A grapple's cylinder pushes with 191 kN and pulls with 132 kN through this rod, 150 a year. The datum is the rear face of its piston, which is 56 mm long, with an M36 x 2 thread for 39 mm and then a 40 mm pilot bore with a 0.8 mm chamfer at its mouth. A seal is needed between rod and piston. At 344 mm the rod meets the flat of an S355 eye that is welded on and has a 10.2 mm centring hole.

It slides in a gland with seals for 50 mm, out in grit and rain. Fully out, the cylinder is 677 mm from pin to pin. Behind the piston, the cylinder's base has a 25 mm bore, 38 mm deep, that should slow the last of the return stroke.

The thrust goes from the piston into the rod's shoulder, a ring from 41.6 to 48 mm. Oil presses on the rod's own end as well, so the ring takes 153 kN, or 340 MPa. S355 would be at its yield, hence 42CrMo4. On the pull, oil gets between piston and shoulder as far as the seal, so the thread takes 153 kN too, and its relief of 33 mm sees 179 MPa. At 50 mm and 677 mm between pins, the Euler load is about seven times the thrust.

I turn both ends on bright bar. The eye's end is a cone with a 14 mm root and a 10 mm centring spigot, so the weld fills the whole section. 42CrMo4 cracks beside a cold weld, so this end is heated to about 300 °C first, and cools slowly afterwards. Grinding and hard chrome follow the welding, because its heat would bend and spoil a finished rod.

The O-ring groove lies in the pilot, wide enough for a back-up ring on each side. Behind the piston a 24.7 mm spear, 22 mm long with a tapered nose, enters the 25 mm bore and throttles the oil.

The part in CadQuery (millimetres):

```python
"""Piston rod. z = 0 at the piston's back; the spear behind it cushions the end of the opening stroke."""

from math import acos, atan2, cos, degrees, radians, sin, tan
import cadquery as cq

JAW_OPEN = {-1: 3, 1: 7}  # left (-1) and right (1) jaw, degrees in from an upright back
RUN = 0.07
PIVOT_X = 315
LINK_L = 600
UPPER_LEVER, LOWER_LEVER, LOWER_ANGLE = 78, 82, -68
ROD_D = 50
EYE_FLAT = 41
WELD_ROOT, WELD_CONE, ROD_SPIGOT = 14, 50, (10, 4)  # the rod ends in a cone, and its weld to the eye fills the whole section
CUSHION_D = 25
CUSHION_PLAY = 0.3
SPEAR_L = 22
SPEAR_TAPER = 6
PISTON_AT = 120
PISTON_L = 56
PISTON_PILOT = 40
PISTON_PILOT_L = 16
PISTON_THREAD = 36
RELIEF_W = 4
ROD_GROOVE = (4, 6.8, 35.2)


def polar(radius, angle):
    return cq.Vector(radius * cos(radians(angle)), radius * sin(radians(angle)))


def heading(way):
    return degrees(atan2(way.y, way.x))


def section(profile):
    """The half section of a round piece from corners (diameter, z)."""
    return cq.Workplane("XZ").polyline([(d / 2, z) for d, z in profile]).close()


def groove(start, width, root, face):
    """The half section of a groove between two diameters."""
    return section([(root, start), (face, start), (face, start + width), (root, start + width)])


def on_jaw(side, point, closing):
    """Where a point of a jaw lies when that jaw has closed by so many degrees."""
    turned = polar(point.Length, heading(point) - closing)
    return cq.Vector(side * (PIVOT_X + turned.x), turned.y)


def lever_closing(side, lever, far_pin, above):
    """The heading, outward from the pivot, of a lever whose link comes from far_pin."""
    seen = cq.Vector(side * far_pin.x - PIVOT_X, far_pin.y)
    spread = degrees(acos((lever**2 + seen.Length**2 - LINK_L**2) / (2 * lever * seen.Length)))
    return heading(seen) % 360 + (-spread if above else spread)


LOWER_PIN = polar(LOWER_LEVER, LOWER_ANGLE)
LINK_END = on_jaw(1, LOWER_PIN, JAW_OPEN[1])
UPPER_PIN = polar(UPPER_LEVER, lever_closing(-1, UPPER_LEVER, LINK_END, True) + JAW_OPEN[-1])


def right_closing(left):
    return (LOWER_ANGLE - lever_closing(1, LOWER_LEVER, on_jaw(-1, UPPER_PIN, left), False)) % 360


def cylinder_length(left):
    return (on_jaw(1, UPPER_PIN, right_closing(left)) - on_jaw(-1, UPPER_PIN, left)).Length


CYLINDER_L = round(cylinder_length(JAW_OPEN[-1]), 2)
ROD_L = CYLINDER_L - EYE_FLAT - PISTON_AT  # from the piston's back to the eye
ROD_THREAD_L = PISTON_L - PISTON_PILOT_L
SPEAR_D = CUSHION_D - CUSHION_PLAY
ROD_NOSE = [(CUSHION_D - 3, -SPEAR_L), (SPEAR_D, SPEAR_TAPER - SPEAR_L), (SPEAR_D, 0), (PISTON_THREAD - 3, 0), (PISTON_THREAD, 1.5), (PISTON_THREAD, ROD_THREAD_L),
            (PISTON_PILOT - 2, ROD_THREAD_L), (PISTON_PILOT - RUN, ROD_THREAD_L + 1), (PISTON_PILOT - RUN, PISTON_L), (ROD_D - 2, PISTON_L), (ROD_D - RUN, PISTON_L + 4)]
ROD_TIP = [(ROD_SPIGOT[0] - 1, ROD_L + ROD_SPIGOT[1]), (ROD_SPIGOT[0], ROD_L + ROD_SPIGOT[1] - 0.5), (ROD_SPIGOT[0], ROD_L), (WELD_ROOT, ROD_L),
           (ROD_D - RUN, ROD_L - (ROD_D - RUN - WELD_ROOT) / 2 * tan(radians(WELD_CONE)))]
ROD_GROOVES = [(ROD_THREAD_L - RELIEF_W, RELIEF_W, PISTON_THREAD - 3), (ROD_THREAD_L + ROD_GROOVE[0], *ROD_GROOVE[1:])]

result = section([(0, -SPEAR_L), *ROD_NOSE, *ROD_TIP[::-1], (0, ROD_TIP[0][1])]).revolve(360, (0, 0, 0), (0, 1, 0))
for cut in ROD_GROOVES:
    result = result.cut(groove(*cut, ROD_D).revolve(360, (0, 0, 0), (0, 1, 0)))
```
